- **Job:** push button of a cat toy ball, and dust cover over its charging socket. The owner lifts it with a nail on the −Y side and bends it back on the +Y side.
- **Datum:** ball centre, Z outward through the button; the ball's radius is 21.5 mm.
- **Opening:** radius 10, rim at z 19.0, floor at z 17.3. Four undercuts go through the floor from radius 8.7 and reach radius 10.7 below z 17.5, each 31° wide, at 18, 162, 225 and 315°. A scoop for the nail lowers the rim to z 18.1 on the −Y side.
- **Switch:** 2.5 mm plunger on the axis, top at z 17.8; 3.5 N, 0.25 mm travel; a press counts after 50 ms. Knocks must not work it.
- **Socket:** 8.9 × 3.3 mm at y −6, top at z 17.8.
- **Anchor:** a tongue 1.7 mm wide, z 14.8 to 17.1, free end at y 7.2, reached through a floor slot 7.4 mm wide, y 5.3 to 9.1. A wall later fills the slot up to y 7.0. Free depth to z 5.4.
- **Load:** must stay attached at 50 N.
- 300,000 a year.

One piece has to flex as a button, seal out dust and hinge open, so it is silicone, compression moulded, with a slide for the anchor link.

The dome is 1.3 mm thick and tops out at z 20.5, 1 mm inside the ball's sphere. A 2.5 mm stem ends 0.3 mm above the plunger, and a light knock is lost in that gap. A harder one can close the switch, but only for about 10 ms, and a press counts after 50 ms. The power symbol is sunk into the dome, and leaves 0.5 mm under it at the thinnest.

Four lugs, 28° wide and 0.6 mm proud, snap into the undercuts. Their lower faces slope, so they push in easily.

The anchor is a closed link, 7 × 1.8 mm, with a 2 mm slot for the tongue. The slot lets the cap slide out 6 mm before it bends clear of the socket. Two legs of 2.5 × 1.8 mm carry 50 N at 5.6 MPa; silicone near 7 MPa would tear at about 63 N, which a pull test must confirm.

The part in build123d (millimetres):

```python
"""Button cap."""

import math
from build123d import *

BALL_R = 21.5
LEAD_IN = 0.3
CLEAR = 0.1
CORNER = 0.5
CAP_R, CAP_TOP = 10, 20.5
CAP_WALL, CAP_RIM, CAP_GRIP, CAP_ROUND = 1.3, 1.2, 0.05, 0.2
SYMBOL_R, SYMBOL_WIDTH, SYMBOL_GAP, SYMBOL_Z, SYMBOL_ROUND = 3.5, 1.1, 36, 19.7, 0.3
BAR_FROM, BAR_TO = 0.9, 4.4
STEM_D, STEM_GAP = 2.5, 0.3  # the stem stands clear of the switch, so that a knock doesn't work it
TETHER_Y, TETHER_WIDTH, TETHER_THICK, TETHER_Z = 8.1, 7, 1.8, 5.9  # a closed link that slides out 6 mm; its legs tear at about 63 N
TETHER_SLOT, TETHER_BAR, TETHER_ROUND = 2, 2.8, 2
LUG_ANGLES, LUG_ARC, LUG_PROUD, LUG_Z, LUG_HEIGHT = (18, 162, 225, 315), 28, 0.6, 16.4, 1
FLOOR_Z = 17.3
BOARD_THICK = 0.8
BOARD_Z = 12
SWITCH_HEIGHT = 5


def leg(radius, other):
    """The second coordinate of a point on a circle."""
    return math.sqrt(radius**2 - other**2)


def turned(angles):
    return Locations(*[Rot(0, 0, angle) for angle in angles])


CAP_Z = leg(BALL_R, CAP_R)
BOARD_TOP = BOARD_Z + BOARD_THICK

rim_r, skirt_r, stem_z = CAP_R + CAP_GRIP, CAP_R - CAP_RIM, BOARD_TOP + SWITCH_HEIGHT + STEM_GAP
dome_r = (rim_r**2 + (CAP_TOP - CAP_Z) ** 2) / (2 * (CAP_TOP - CAP_Z))
stem_root, skirt_root = [(r, CAP_TOP - dome_r + leg(dome_r - CAP_WALL, r)) for r in (STEM_D / 2, skirt_r)]
with BuildPart() as lug:  # snaps into one of the opening's undercuts
    with BuildSketch(Plane.XZ.rotated((0, 0, -LUG_ARC / 2))):
        Polygon((skirt_r + CLEAR, LUG_Z), (CAP_R - CLEAR, LUG_Z), (CAP_R + LUG_PROUD, LUG_Z + LUG_HEIGHT / 2),
                (CAP_R + LUG_PROUD, LUG_Z + LUG_HEIGHT), (skirt_r + CLEAR, LUG_Z + LUG_HEIGHT), align=None)
    revolve(axis=Axis.Z, revolution_arc=LUG_ARC)
with BuildPart() as tether:
    with BuildSketch(Plane.XZ.offset(-TETHER_Y)) as link:
        with Locations((0, TETHER_Z)):
            Rectangle(TETHER_WIDTH, CAP_Z - TETHER_Z, align=(Align.CENTER, Align.MIN))
        fillet(link.vertices().group_by(Axis.Y)[0], TETHER_ROUND)
        with Locations((0, FLOOR_Z)):
            RectangleRounded(TETHER_SLOT, FLOOR_Z - TETHER_Z - TETHER_BAR, CORNER, align=(Align.CENTER, Align.MAX), mode=Mode.SUBTRACT)
    extrude(amount=TETHER_THICK / 2, both=True)
with BuildPart() as cap:
    with BuildSketch(Plane.XZ) as section:
        with BuildLine():
            RadiusArc((0, CAP_TOP), (rim_r, CAP_Z), dome_r)
            Polyline((rim_r, CAP_Z), (rim_r, FLOOR_Z + LEAD_IN), (rim_r - LEAD_IN, FLOOR_Z), (skirt_r, FLOOR_Z), skirt_root)
            RadiusArc(stem_root, skirt_root, dome_r - CAP_WALL)
            Polyline(stem_root, (STEM_D / 2, stem_z), (0, stem_z), (0, CAP_TOP))
        make_face()
        fillet(section.vertices().group_by(Axis.X)[-1].sort_by(Axis.Y)[-1], CAP_ROUND)
    revolve(axis=Axis.Z)
    with turned(LUG_ANGLES):
        add(lug.part)
    add(tether.part)
    # Power symbol
    with BuildSketch(Plane.XY.offset(SYMBOL_Z)):
        with BuildLine(mode=Mode.PRIVATE) as arc:
            CenterArc((0, 0), SYMBOL_R, SYMBOL_GAP, 360 - 2 * SYMBOL_GAP)
        SlotArc(arc.edge(), SYMBOL_WIDTH)
        with Locations(((BAR_FROM + BAR_TO) / 2, 0)):
            SlotCenterToCenter(BAR_TO - BAR_FROM, SYMBOL_WIDTH)
    extrude(amount=BALL_R - SYMBOL_Z, mode=Mode.SUBTRACT)
    fillet(cap.edges().filter_by_position(Axis.Z, SYMBOL_Z - 0.001, SYMBOL_Z + 0.001), SYMBOL_ROUND)

result = cap.part
```
